A 160 mm wind-up astronaut needs the back half of its body and helmet, cemented at an upright seam to a front half that is 52 mm wide at 38 mm above the floor, 67 mm at 90 mm, and a 53.4 mm circle about 134 mm. Measured from the seam and the middle plane, it receives 2.2 mm pegs, 3 mm long, 13.2 mm to each side at heights of 59.5 and 78.5 mm; it clamps the clockwork's four sheet ears, which those pegs pass through and whose backs lie in the seam; it keeps two 2.5 mm shoulder pins, lying in the seam at 90.3 mm, in forks that open backward; it backs a domed face disc of 21 mm radius, whose rim lies 12.2 mm ahead; and it clears legs that swing to 23.7 mm each side and 12.9 mm back, and clockwork that reaches 9 mm back. It should survive a 0.75 m fall, and 100,000 are needed a year.

Everything this half holds arrives from the seam, so I draw every feature along one direction and mould it in ABS. Walls are 1.1 mm, and 1.25 mm in the floor and in the flanks round the shoulders.

The pegs enter 2.35 mm bores in 4.4 mm sockets, and an upright web ties each pair of sockets together. The sockets end in the seam, where they press the clockwork's ears against the front half. Beside each fork a 3 mm post ends 1.4 mm behind the shoulder pin's axis, 0.15 mm off the pin, so the pin can't leave its fork once the shells are closed. Half eyes of 2.7 mm in the seam carry the pins without a slide in the mould.

Three radial fins run forward through the helmet. Their tips follow the face's dome, and a square shoulder on each stands behind its rim, so the disc needs no fastening of its own. The floor opening reaches 13.3 mm back and about 24.4 mm to each side, which clears the swinging legs.

The model, in CadQuery:

```python
"""Rear shell. The front half is drawn by the same functions: chest plate, pane, clips, tabs and the hip studs' saddles concern that half only."""

import math
import cadquery as cq

WALL = 1.1
STOUT_WALL, STOUT_Z = 1.25, (66, 100)  # of the torso's floor, and of its flanks round the shoulders
DRAFT, RIB_DRAFT, SHUT_DRAFT = 2, 0.6, 3
FRONT, REAR = -1, 1
# height, half width, depth, fullness, draft
TORSO = [(38, 25.8, 18, 7, 1.5), (40, 27.4, 20, 7, 1.5), (43, 28.2, 21.3, 6.5, 1.5), (51, 29.4, 22.6, 6, 1.5),
         (61, 30.8, 23.5, 5.5, 1.5), (71, 32.7, 24, 6, 1.5), (81, 33.5, 24, 6.5, 1.2), (90, 33.6, 23.7, 6.5, 1.2),
         (97, 33.4, 23, 6.5, 1.2), (101, 33, 21.8, 6.5, 1.5), (103.5, 31.8, 19.8, 6, 2.5), (105, 29, 17.5, 5, 5),
         (106.2, 23, 14, 3.5, 9), (107.1, 14, 8, 2.5, 10)]
TORSO_Z = 38.1
BELT_Z, BELT_R, BELT_SUNK = (58.4, 61.9), 2.2, 1
HIP_HOLE = (24.3, 13.3, 4.5)  # half width, back, corner radius
POST_X, POST_Z, TIE_Y, WEB_OVER = 13.2, (59.5, 78.5), 13, 7
PEG_D, SOCKET_D, PEG_PLAY = 2.2, 4.4, 0.15
HELMET_Z, HELMET_R = 134, 26.7
NECK_Z, NECK_R, NECK_SLOPE = 103, 18.8, 7
EAR_Z, EAR_D, EAR_X, EAR_LEAN = 131.6, 11.4, 28.3, 8
VISOR_R, VISOR_T, FACE_T, FACE_RIM = HELMET_R - WALL - 0.05, 1, 0.2, 21
FACE_R = VISOR_R - VISOR_T - 0.05
FIN_ANGLES, FIN_R, FIN_T = (90, 205, 335), (17, 22), 1.4
SHOULDER_Z = 90.3
ARM_X = 35.5
AXLE_D = 2.5
KEEPER_D = 3
HORN_SLOT = AXLE_D + 0.3
PIN_PLAY = 0.2


def reach(start, distance, angle):
    return start[0] + distance * math.cos(math.radians(angle)), start[1] + distance * math.sin(math.radians(angle))


def running_sums(steps):
    sums = [0]
    for step in steps:
        sums.append(sums[-1] + step)
    return sums


def evened(rows, count, sizes):
    """Rows at even steps, on curves that pass through the given ones and never overshoot them."""
    steps = [math.hypot(b[0] - a[0], max(abs(b[k] - a[k]) for k in range(1, sizes + 1))) for a, b in zip(rows, rows[1:])]
    rates = [[(v - u) / h for u, v in zip(a, b)] for a, b, h in zip(rows, rows[1:], steps)]
    slopes = [rates[0], *([2 * p * q / (p + q) if p * q > 0 else 0 for p, q in zip(a, b)] for a, b in zip(rates, rates[1:])), rates[-1]]
    ends, out = running_sums(steps), []
    for i in range(count):
        s = ends[-1] * i / (count - 1)
        k = min(sum(end <= s for end in ends), len(steps)) - 1
        t, h = (s - ends[k]) / steps[k], steps[k]
        out.append([(1 + 2 * t) * (1 - t) ** 2 * a + t * (1 - t) ** 2 * h * p + t * t * (3 - 2 * t) * b + t * t * (t - 1) * h * q
                    for a, b, p, q in zip(rows[k], rows[k + 1], slopes[k], slopes[k + 1])])
    return out


def arch(z, half, high, fullness, draft=DRAFT, count=24):
    """A section on a straight base. Fullness 2 is half an ellipse, 7 nearly square; the sides lean in by draft."""
    lean = math.tan(math.radians(draft)) * high
    fine = []
    for k in range(401):
        c, rise = math.cos(k * math.pi / 400), math.sin(k * math.pi / 400) ** (2 / fullness) if 0 < k < 400 else 0
        fine.append(cq.Vector((half - lean * rise) * math.copysign(abs(c) ** (2 / fullness), c), high * rise, z))
    run = running_sums((b - a).Length for a, b in zip(fine, fine[1:]))
    points = [fine[0]]
    for k in range(1, count):
        s = run[-1] * k / count
        i = sum(r <= s for r in run) - 1
        points.append(fine[i] + (fine[i + 1] - fine[i]) * ((s - run[i]) / (run[i + 1] - run[i])))
    points.append(fine[-1])
    ways = [cq.Vector(-lean, way * high, 0).normalized() * (run[-1] / count) for way in (1, -1)]
    return cq.Wire.assembleEdges([
        cq.Edge.makeSpline(points, tangents=ways, parameters=list(range(count + 1)), scale=False),
        cq.Edge.makeLine(fine[-1], fine[0]),
    ])


def both_sides(half):
    return [*half, *((-x, *rest) for x, *rest in half[::-1] if x)]


def deep(y=0):
    """The plane (x, z) at y, looking into the rear shell. Sketches on it are symmetric in x."""
    return cq.Workplane(cq.Plane(origin=(0, y, 0), xDir=(-1, 0, 0), normal=(0, 1, 0)))


def drafted_rib(y, place, width, height, length):
    """A sharp-cornered rib from y backward, that widens by its draft on all four sides."""
    growth = 2 * length * math.tan(math.radians(RIB_DRAFT))
    return (
        deep(y)
        .center(*place)
        .rect(width, height)
        .workplane(offset=length)
        .rect(width + growth, height + growth)
        .loft(ruled=True)
    )


def torso_rows(inset=0):
    rows = evened(TORSO, 34, 2)
    out = []
    for k, (z, w, d, n, lean) in enumerate(rows):
        a, b = rows[max(k - 1, 0)], rows[min(k + 1, len(rows) - 1)]
        tilts = [math.atan2(a[i] - b[i], b[0] - a[0]) for i in (1, 2)]
        drop = max(math.sin(sum(tilts) / 2), 0)
        inward = [min(max((1 - drop * math.sin(t)) / math.cos(t), 0), 1.3) for t in tilts]
        flank = inset * (STOUT_WALL / WALL if STOUT_Z[0] < z < STOUT_Z[1] else 1)
        out.append((z - inset * drop, w - flank * inward[0], d - inset * inward[1], n, lean))
    return out


def torso_loft(rows):
    return cq.Workplane(obj=cq.Solid.makeLoft([arch(*row) for row in rows]))


def belt_rib(z):
    _, w, d, n, lean = min(evened(torso_rows(), 400, 2), key=lambda row: abs(row[0] - z))
    arc = [reach((-BELT_SUNK, z), BELT_R, angle) for angle in range(-90, 91, 20)]
    return torso_loft([(height, w + out, d + out, n, lean + 0.5) for out, height in arc])


def half_ball(side, radius):
    return (
        cq.Workplane("XZ", origin=(0, 0, HELMET_Z))
        .moveTo(0, -radius)
        .threePointArc((radius, 0), (0, radius))
        .close()
        .revolve(180, (0, 0), (0, side))
    )


def shell_body(inset):
    """Half of torso, neck, helmet and ears: the outside, or with inset the room in it."""
    floor = cq.Plane(
        origin=(0, 0, TORSO_Z + inset * STOUT_WALL / WALL),
        xDir=(1, 0, 0),
        normal=(0, -math.tan(math.radians(SHUT_DRAFT)), 1),
    )
    torso = torso_loft(torso_rows(inset)).cut(cq.Workplane(floor).rect(100, 100).extrude(-20))
    neck = (
        cq.Workplane("XZ", origin=(0, 0, NECK_Z))
        .polyline([(0, 0), (NECK_R - inset, 0), reach((NECK_R - inset, 0), 16, 90 + NECK_SLOPE), (0, 16)])
        .close()
        .revolve(180, (0, 0), (0, 1))
    )
    ear_r = EAR_D / 2 - inset
    back_slope, top_slope = math.tan(math.radians(DRAFT)), math.tan(math.radians(EAR_LEAN))
    ear_end = cq.Plane(
        origin=(EAR_X - inset, 0, EAR_Z),
        xDir=(0, top_slope, back_slope),
        normal=(1, back_slope, -top_slope),
    )
    ears = (
        cq.Workplane("YZ", origin=(HELMET_R - 6, 0, EAR_Z))
        .moveTo(0, -ear_r)
        .threePointArc((ear_r, 0), (0, ear_r))
        .close()
        .extrude(10)
        .cut(cq.Workplane(ear_end).rect(40, 40).extrude(10))
        .mirror("YZ", union=True)
    )
    return torso.union(neck).union(half_ball(REAR, HELMET_R - inset)).union(ears)


def post_places():
    return both_sides([(POST_X, z) for z in POST_Z])


def face_fins(start, outer):
    """Three radial fins of the rear shell, from y = start backward. They stand behind the face's rim, and are tied to the helmet's wall."""
    fin = drafted_rib(
        start,
        ((FIN_R[0] + outer) / 2, HELMET_Z),
        outer - FIN_R[0],
        FIN_T + 2 * start * math.tan(math.radians(RIB_DRAFT)),
        22 - start,
    )
    fins, *others = [fin.rotate((0, 0, HELMET_Z), (0, 1, HELMET_Z), angle) for angle in FIN_ANGLES]
    for other in others:
        fins = fins.union(other)
    return fins


def shell_skin():
    skin = shell_body(0)
    for z in BELT_Z:
        skin = skin.union(belt_rib(z))
    return skin


def shell_hollow():
    """What the mould's core forms: the room and the openings, less posts and ribs."""
    hollow = shell_body(WALL)
    # half of each shoulder's eye
    hollow = hollow.union(
        cq.Workplane("YZ", origin=(0, 0, SHOULDER_Z)).circle((AXLE_D + PIN_PLAY) / 2).extrude(ARM_X, both=True)
    )
    # opening for the legs
    half, end, radius = HIP_HOLE
    narrow = half - end * math.tan(math.radians(RIB_DRAFT))
    hollow = hollow.union(
        cq.Workplane("XY", origin=(0, 0, TORSO_Z - 1))
        .polyline(both_sides([(half + 0.2, -1), (narrow + 0.2, end)]))
        .close()
        .extrude(WALL + 3)
        .edges("|Z")
        .edges(">Y")
        .fillet(radius)
    )
    hollow = hollow.cut(face_fins(0, HELMET_R - WALL / 2))
    # posts that keep the shoulder pins in the motor's forks
    hollow = hollow.cut(
        deep(HORN_SLOT / 2)
        .pushPoints(both_sides([(POST_X, SHOULDER_Z)]))
        .circle(KEEPER_D / 2)
        .extrude(24, taper=-RIB_DRAFT)
    )
    # sockets behind the motor's ears, on upright webs
    hollow = hollow.cut(deep().pushPoints(post_places()).circle(SOCKET_D / 2).extrude(26, taper=-RIB_DRAFT))
    for place in both_sides([(POST_X, sum(POST_Z) / 2)]):
        hollow = hollow.cut(drafted_rib(TIE_Y, place, WALL, POST_Z[1] - POST_Z[0] + 2 * WEB_OVER, 26 - TIE_Y))
    return hollow.union(
        deep().pushPoints(post_places()).circle((PEG_D + PEG_PLAY) / 2).extrude(18, taper=RIB_DRAFT)
    )


def shell_pegs():
    """What stands out past a shell's rim."""
    # each fin's tip follows the face's dome, and has a square shoulder for its rim
    inside = FACE_R - FACE_T - 0.03
    return (
        half_ball(FRONT, inside)
        .union(
            cq.Workplane("XZ", origin=(0, 0, HELMET_Z))
            .circle(HELMET_R)
            .extrude(math.sqrt(inside ** 2 - FACE_RIM ** 2))
        )
        .intersect(face_fins(-18, FIN_R[1]))
    )


result = shell_skin().cut(shell_hollow()).union(shell_pegs())
```
